Two sealed rotary joints on our vehicle, the camera head's pan and the arm's slew, each need an output shaft: 40 a year. The next joint's four wires run down through it.

The datum is the underside of the actuator's output sleeve. Above it the sleeve is 60 mm long with an 18 mm bore, which has a flat 7.55 mm from the axis. A thin M14x1 nut closes on its top. Below the datum:
- a rotary seal for a 25 mm shaft, from 3 to 7 mm
- the load's flat face at 13 mm, with a 16 mm bore for a sealed pilot and four M4 threads on a 60 x 30 mm rectangle
- a 94 mm stop collar, 50 mm bore, held by the same screws from above

Torque peaks at 19 N m. Up to 10 kg hangs from the shaft, at 3 g. The arm adds 16 N m of bending. At 300 m the sea pushes upward on the seal's area with 3 MPa.

Sea water reaches the lower end and a seal runs on it, so the piece is 316 stainless, turned in one with its flange, with the seal's track ground.

The sea pushes up with 3 × π × 25² / 4 = 1.5 kN. The step from 25 to 18 mm passes this to the actuator's sleeve at about 9 MPa. The hanging load goes the other way, into the M14 nut.

A flat 7.5 mm from the axis takes the torque. It runs the sleeve's fitted length, 57 mm, so 19 N m presses its edge with only about 40 MPa, and no key is needed. An 8 mm bore passes the wires; where the flat begins, twisting stress is about 23 MPa and the arm's bending adds about 35 MPa.

The 94 mm flange is 5 mm thick, with four clearance holes for the shared screws. Below it a 16 mm pilot, 6 mm long, centres the load and carries an O-ring that keeps the wire way dry.

CAD program (build123d, mm):

```python
"""Rotator shaft. Hollow, for the wires of the next joint; a flat takes the actuator's torque.

z points up, and the datum, the underside of the actuator's sleeve, lies at z = -51.
"""

from build123d import *

DOWN = (Align.CENTER, Align.CENTER, Align.MAX)
slip = 0.05
lead_in = 0.5
clearance_of = {2: 2.4, 3: 3.4, 4: 4.5, 5: 5.5, 6: 6.6, 8: 9, 10: 11}
groove_depth = 1.5
groove_width = 2.8
small_actuator = (70, 60, 18)
actuator_nose = 14
rot_d = 94
rot_ledge = 37
rot_h = 64
rot_pilot = 16
rot_flange_t = 5
rot_pattern = (60, 30)
wire_way, shaft_flat, shaft_thread, shaft_nut_h = 8, 7.5, 14, 7
shaft_seat = rot_ledge + actuator_nose
actuator_top = small_actuator[1] - shaft_seat


def corners(size, z=0):
    return [Pos(i * size[0] / 2, j * size[1] / 2, z) for i in (-1, 1) for j in (-1, 1)]


def section(*steps):
    """Half section of a round piece from (diameter, z) corners; a third number chamfers that corner."""
    spots, points = [Vector(s[0] / 2, s[1]) for s in steps], []
    for k, (step, spot) in enumerate(zip(steps, spots)):
        beside = (spots[k - 1], spots[(k + 1) % len(spots)])
        points += [spot + (other - spot).normalized() * step[2] for other in beside] if len(step) > 2 else [spot]
    with BuildSketch(Plane.XZ) as sketch:
        Polygon(*points, align=None)
    return sketch.sketch


def groove(d, root, start, end):
    """The four corners of a groove in a half section."""
    return (d, start), (root, start), (root, end), (d, end)


def drilled(places, d, depth):
    """Plain holes down each place's z axis."""
    with Locations(*places):
        Cylinder(d / 2, depth, align=DOWN, mode=Mode.SUBTRACT)


shaft_top = actuator_top + shaft_nut_h + 1


def rotator_shaft_blank():
    flange, end, seat, neck = rot_flange_t - rot_h, -rot_h - 6, small_actuator[2] - slip, actuator_top - 3
    return round_part((wire_way, shaft_top, 1), (shaft_thread, shaft_top, 0.7), (shaft_thread, neck), (seat, neck, lead_in), (seat, -shaft_seat), (25 - slip, -shaft_seat, 1),
                      (25 - slip, flange), (rot_d, flange), (rot_d, -rot_h, lead_in), (rot_pilot - slip, -rot_h),
                      *groove(rot_pilot - slip, rot_pilot - 2 * groove_depth, -rot_h - 1.5, -rot_h - 1.5 - groove_width), (rot_pilot - slip, end, lead_in), (wire_way, end, 1))


def round_part(*steps):
    with BuildPart() as part:
        revolve(section(*steps), Axis.Z)
    return part.part


with BuildPart() as part:
    add(rotator_shaft_blank())
    with Locations((shaft_flat, 0, -shaft_seat)):
        Box(4, 14, small_actuator[1], align=(Align.MIN, Align.CENTER, Align.MIN), mode=Mode.SUBTRACT)
    drilled(corners(rot_pattern, rot_flange_t - rot_h), clearance_of[4], rot_flange_t)

result = part.part
```
